- A stiff palm and back between the mechanism of an electric hand and its soft glove.
- Datum: the wrist axis, 4 mm behind the wrist's face; distances forward.
- Outside: the glove, hand-shaped, 2.4 mm thick, starting at 7.5 mm.
- Rear: a round disc, 41 mm across, from 4.5 to 16 mm, with M2 threads on its palm and back sides at 12 mm.
- Inside: two 3 mm frame plates, outer faces 32 mm apart. Near one plate a gear, 30.7 mm across and 3 mm wide, stands out toward the palm, centred at 54.9 mm.
- Thumb and fingers move out through the front, beyond about 74 mm.
- Load: a handle pressing on the palm with 100 N. It must not touch the gear.
- Technicians must reach the mechanism without dismantling the fingers.
- 100 a year.

The shape is a free-form hand with ribs and pockets inside, and 100 a year don't justify a mould. I sinter it from PA12.

The shell follows the glove's inner surface with a wall of about 1.45 mm and ends at 94 mm. Openings at the front let the thumb, the index finger's hub and the frame pass. A cuff ring fits over the 41 mm disc, and two countersunk M2 screws hold everything. The wrist is 50 mm across and doesn't pass through the cuff's 41.2 mm bore, so the glove comes off and the hand is unplugged from the arm first. With the two screws out, the shell then slides off backward over the disc and the fingers stay assembled.

Over the gear there is too little room for the full wall, so I thin it from inside to 0.8 mm. That patch alone would bend onto the teeth. Two ribs, 2.5 mm wide, therefore stand 0.2 mm above the edges of the frame plates, one of them right beside the thin patch. When a handle presses, the ribs touch down and the plates take the force.

CAD program (FreeCAD, mm):

```python
"""Inner hand."""

import math
import FreeCAD as App
import Part
from FreeCAD import Vector


def polar(radius, angle, centre):
    return centre[0] + radius * math.cos(math.radians(angle)), centre[1] + radius * math.sin(math.radians(angle))


UP = Vector(0, 1, 0)
DOWN = Vector(0, -1, 0)
HEAD = 4.5  # ISO 10642 countersunk head, M2
CLEAR = 2.4
PALM = ((7.5, -25, 25.5, -25, 25, 2, 0), (18, -25, 28, -28, 28, 2.2, 0), (35, -25, 32, -31, 33, 2.4, 1), (56, -26, 38, -33, 38, 2.6, 4), (77, -27.5, 46, -34, 42, 2.7, 11))
PALM_ANGLES = (228, 200, 176, 152, 122, 98, 74, 46, 22, 0, -22, -52, -84, -110)
PALM_TOP = (((99, -22.5, -27.5), (104, -26, -10), (102, -25.5, 10), (98, -19, 27), (93, -7, 41)),
            ((102, 0, -29), (112, 2, -10), (112, 4, 10), (109, 11, 27), (101, 15, 42)),
            ((96, 24, -25), (101, 26, -3), (102, 23, 12), (102, 24, 26), (94, 25, 38)),
            ((96, 47, -21), (95, 49, -1), (92, 40, 13), (90, 35, 24), (87, 32, 33)))
DIGITS = {(0, 0): ((125, -9, -19.7, 24, 19), (145, 0, -19.3, 21, 18), (155, 15, -19.3, 19, 17), (158, 33, -19.3, 17, 16), (157, 47, -19.3, 12, 12)),
          (0, 1): ((125, -9, 0.5, 23, 18), (145, 0, 1, 21, 18), (155, 15, 1, 19, 17), (158, 33, 1, 17, 16), (157, 47, 1, 12, 12)),
          (0, 2): ((123, 2, 19, 22, 16), (137, 9, 19.5, 20, 16), (146, 19, 19.5, 18, 16), (150, 30, 19.5, 16, 15), (151, 39, 19.5, 11, 11)),
          (0, 3): ((114, 15, 36, 20, 15), (124, 22, 36, 17, 15), (133, 28, 36, 15, 14), (140, 33, 36, 10, 10)),
          (2, 0): ((113, 46.5, -10, 23, 23), (127, 53.5, -9, 21, 22), (138, 58.5, -9, 18, 20), (145, 61.5, -9, 11, 12))}
GLOVE_WALL, INNER_HAND_WALL, INNER_HAND_END = 2.4, 1.5, 94
PLATE, GAP = 3, 13  # the frame plates' thickness, and half the room between them
FACE = GAP + PLATE
FINE = 0.5
COARSE = 0.8
PINION_TEETH = 12
WHEEL_TEETH = 60
SECTOR_TEETH = 72
FINE_CENTRES, SECTOR_CENTRES = (m * (PINION_TEETH + n) / 2 for m, n in ((FINE, WHEEL_TEETH), (COARSE, SECTOR_TEETH)))
WHEEL_WIDTH = 3
SECOND_WHEEL_Z = -11.7
WRIST_D = 50
PLUG_D = 41
PLUG_DISC = (4.5, 8)
CUFF_SCREWS = ((12, -22.3), (12, 23.4))
HAND_ANGLES = (-3, 62, -45, -27)
HAND_MOTOR = (28.5, 1)
HAND_FIRST = polar(FINE_CENTRES, HAND_ANGLES[0], HAND_MOTOR)
HAND_SECOND = polar(FINE_CENTRES, HAND_ANGLES[1], HAND_FIRST)
HAND_THIRD = polar(FINE_CENTRES, HAND_ANGLES[2], HAND_SECOND)
KNUCKLE = polar(SECTOR_CENTRES, HAND_ANGLES[3], HAND_THIRD)
THUMB_PIVOT = (77, 27)
DIGIT = 6
THUMB_Z = -11.9
CHASSIS_EDGE = 84
CHASSIS = ((PLUG_DISC[1], -12, 2), (24, -14, 10), (50, -18, 10), (84, -20, 60), (103, -18.5, 6), (104.5, -8.5, 5), (CHASSIS_EDGE, 4, 8), (CHASSIS_EDGE, 33, 6),
           (72, 34, 5), (50, 23.5, 10), (24, 16, 10), (PLUG_DISC[1], 12, 2))
WHEEL_RELIEF_X, WHEEL_RELIEF_PLAY, RELIEF_WALL = (38, 64), 1.3, 0.85
PALM_RIB_X, PALM_RIB, PALM_RIB_PLAY = (36, 64), 2.5, 0.2


def smooth_faces(points, quads, wall):
    """Bicubic patches, one to a quad, that blend into each other and lie a wall inside the cage's points."""
    corners = {v: [] for v in points}
    for quad in quads:
        for k, v in enumerate(quad):
            corners[v].append(quad[k:] + quad[:k])
    face_of = {q[:2]: q for around in corners.values() for q in around}
    rim = {v: [w for q in around for w in (q[1], q[3]) if (v, w) not in face_of or (w, v) not in face_of] for v, around in corners.items()}

    def inner(cage, q):
        n = 4 if rim[q[0]] else len(corners[q[0]])
        return (cage[q[0]] * n + (cage[q[1]] + cage[q[3]]) * 2 + cage[q[2]]) / (n + 5)

    def on_edge(cage, v, w):
        if w in rim[v]:
            return (cage[v] * 2 + cage[w]) / 3
        other = face_of[w, v]
        return (inner(cage, face_of[v, w]) + inner(cage, other[1:] + other[:1])) / 2

    def on_skin(cage, v):
        if rim[v]:
            return (cage[v] * 4 + cage[rim[v][0]] + cage[rim[v][1]]) / 6
        return sum((inner(cage, q) for q in corners[v]), Vector()) / len(corners[v])

    def fitted(goal):
        cage = dict(goal)
        for _ in range(6):
            cage = {v: cage[v] + goal[v] - on_skin(cage, v) for v in cage}
        return cage

    def outward(cage, v):
        here = on_skin(cage, v)
        way = sum(((on_edge(cage, v, q[1]) - here).cross(on_edge(cage, v, q[3]) - here) for q in corners[v]), Vector())
        return Vector(0 if rim[v] else way.x, way.y, way.z).normalize()

    cage = fitted(points)
    cage = fitted({v: points[v] - outward(cage, v) * wall for v in points})
    faces = []
    for a, b, c, d in quads:
        poles = [
            [on_skin(cage, a), on_edge(cage, a, d), on_edge(cage, d, a), on_skin(cage, d)],
            [on_edge(cage, a, b), inner(cage, (a, b, c, d)), inner(cage, (d, a, b, c)), on_edge(cage, d, c)],
            [on_edge(cage, b, a), inner(cage, (b, c, d, a)), inner(cage, (c, d, a, b)), on_edge(cage, c, d)],
            [on_skin(cage, b), on_edge(cage, b, c), on_edge(cage, c, b), on_skin(cage, c)]]
        surface = Part.BezierSurface()
        surface.increase(3, 3)
        for i, row in enumerate(poles, 1):
            for j, pole in enumerate(row, 1):
                surface.setPole(i, j, pole)
        faces.append(surface.toShape())
    return faces


def hand_cage():
    """The glove's cage: rings round the palm, a grid over its top, and rings along each finger that grows from a cell of the grid."""
    points = {("top", i, j): Vector(*p) for i, row in enumerate(PALM_TOP) for j, p in enumerate(row)}
    loop = [(0, j) for j in range(4)] + [(i, 4) for i in range(3)] + [(3, j) for j in range(4, 0, -1)] + [(i, 0) for i in range(3, 0, -1)]
    rings = []
    for x, back, front, near, far, n, thenar in PALM:
        for k, angle in enumerate(PALM_ANGLES):
            u, v = (math.copysign(abs(t) ** (2 / n), t) for t in (math.cos(math.radians(angle)), math.sin(math.radians(angle))))
            y = (back + front) / 2 + (front - back) / 2 * u - thenar * (1 + u) / 2 * (max(v + 0.3, 0) / 1.3) ** 1.2
            points["palm", x, k] = Vector(x, y, (near + far) / 2 + (far - near) / 2 * v)
        rings.append([("palm", x, k) for k in range(len(loop))])
    tubes, quads = [rings + [[("top", *p) for p in loop]]], []
    for i, j in ((i, j) for i in range(3) for j in range(4)):
        rings = [[("top", i, j), ("top", i, j + 1), ("top", i + 1, j + 1), ("top", i + 1, j)]]
        stations = DIGITS.get((i, j), ())
        for k, (x, y, z, thick, wide) in enumerate(stations):
            before = Vector(*stations[k - 1][:3]) if k else sum((points[v] for v in rings[0]), Vector()) / 4
            along = (Vector(*stations[min(k + 1, len(stations) - 1)][:3]) - before).normalize()
            pad = Vector(0, 0, 1).cross(along).normalize()
            for c, (u, v) in enumerate(((-1, -1), (-1, 1), (1, 1), (1, -1))):
                points[i, j, k, c] = Vector(x, y, z) + (pad * (u * thick) + along.cross(pad) * (v * wide)) / math.sqrt(8)
            rings.append([(i, j, k, c) for c in range(4)])
        tubes.append(rings)
        quads.append(tuple(rings[-1][::-1]))
    for rings in tubes:
        for low, high in zip(rings, rings[1:]):
            quads += [(low[k], low[k - 1], high[k - 1], high[k]) for k in range(len(low))]
    return points, quads


def hand_form(wall):
    """The solid a wall inside the hand's surface, closed at the cuff."""
    faces = smooth_faces(*hand_cage(), wall)
    rim = [e for f in faces for e in f.Edges if all(abs(v.X - PALM[0][0]) < 1e-3 for v in e.Vertexes)]
    end = Part.Face(Part.Wire(rim))
    if end.normalAt(0, 0).x > 0:
        end.reverse()
    skin = Part.makeCompound(faces + [end])
    skin.sewShape()
    return Part.makeSolid(skin.Shells[0])


def outline(points):
    """A face through points in XY; a point's third number rounds that corner."""
    arcs, ends = [], []
    for before, here, after in zip((points[-1], *points), points, (*points[1:], points[0])):
        corner = Vector(*here[:2])
        back, on = ((Vector(*p[:2]) - corner).normalize() for p in (before, after))
        if len(here) > 2:
            half = back.getAngle(on) / 2
            reach = here[2] / math.tan(half)
            ends.append((corner + back * reach, corner + on * reach))
            middle = corner + (back + on).normalize() * (here[2] / math.sin(half) - here[2])
            arcs.append([Part.Arc(ends[-1][0], middle, ends[-1][1]).toShape()])
        else:
            ends.append((corner, corner))
            arcs.append([])
    edges = []
    for arc, a, b in zip(arcs, ends, ends[1:] + ends[:1]):
        edges += arc + [Part.LineSegment(a[1], b[0]).toShape()]
    return Part.Face(Part.Wire(edges))


def slab(x=(-300, 300), y=(-300, 400), z=(-70, 70)):
    return Part.makeBox(*(abs(b - a) for a, b in (x, y, z)), Vector(min(x), min(y), min(z)))


def sunk(at, out, depth, proud):
    """The clearance hole of a countersunk screw."""
    profile = [(0, proud), (HEAD / 2, proud), (HEAD / 2, 0), (CLEAR / 2, (CLEAR - HEAD) / 2), (CLEAR / 2, -depth - 0.01), (0, -depth - 0.01), (0, proud)]
    wire = Part.makePolygon([at + Vector(r, 0, 0) + out * h for r, h in profile])
    return Part.Face(wire).revolve(at, out, 360)


# the cuff's profile, as (x, radius)
cuff = [(PLUG_DISC[0], PLUG_D / 2 + 0.1), (PLUG_DISC[0], WRIST_D / 2, 0.8), (PALM[0][0] - 0.2, WRIST_D / 2, 0.8), (PALM[0][0] - 0.2, 22), (PLUG_DISC[1] + 1, 22), (PLUG_DISC[1] + 1, PLUG_D / 2 + 0.1)]
palm, wheel = (HAND_SECOND[1], 70), (SECOND_WHEEL_Z - WHEEL_RELIEF_PLAY, SECOND_WHEEL_Z + WHEEL_WIDTH + WHEEL_RELIEF_PLAY)
relief = hand_form(GLOVE_WALL + RELIEF_WALL)
chassis = outline(CHASSIS).translated(Vector(0, PALM_RIB_PLAY, -70)).extrude(Vector(0, 0, 140))

hand = hand_form(GLOVE_WALL + 0.05).common(slab(x=(PLUG_DISC[1], INNER_HAND_END)))
hand = hand.cut(hand_form(GLOVE_WALL + INNER_HAND_WALL))
hand = hand.cut(relief.common(slab(WHEEL_RELIEF_X, palm, wheel)))
for side in (-1, 1):
    rib = relief.common(slab(PALM_RIB_X, palm, (side * (FACE - PALM_RIB), side * FACE))).cut(chassis)
    hand = hand.fuse(rib)
for opening in (slab((THUMB_PIVOT[0] - 3, 120), (THUMB_PIVOT[1], 70), (THUMB_Z - 1.5, THUMB_Z + DIGIT + 1.5)),
                slab((KNUCKLE[0] - 9, 120), (-40, -2), (-40, -FACE + 1)),
                slab((THUMB_PIVOT[0] + 8, 120), (THUMB_PIVOT[1], 70), (GAP - 0.5, FACE + 1))):
    hand = hand.cut(opening)  # the thumb, the index finger's hub and the chassis pass
hand = hand.fuse(outline(cuff).revolve(Vector(0, 0, 0), Vector(1, 0, 0), 360))
for x, y in CUFF_SCREWS:
    at, out = Vector(x, y, 0), UP if y > 0 else DOWN
    hand = hand.fuse(Part.makeCylinder(5.6 / 2, abs(y) - PLUG_D / 2 - 0.1, at, out * -1))
    hand = hand.cut(sunk(at, out, 3, 2))

result = hand.removeSplitter()
Part.show(result)
```
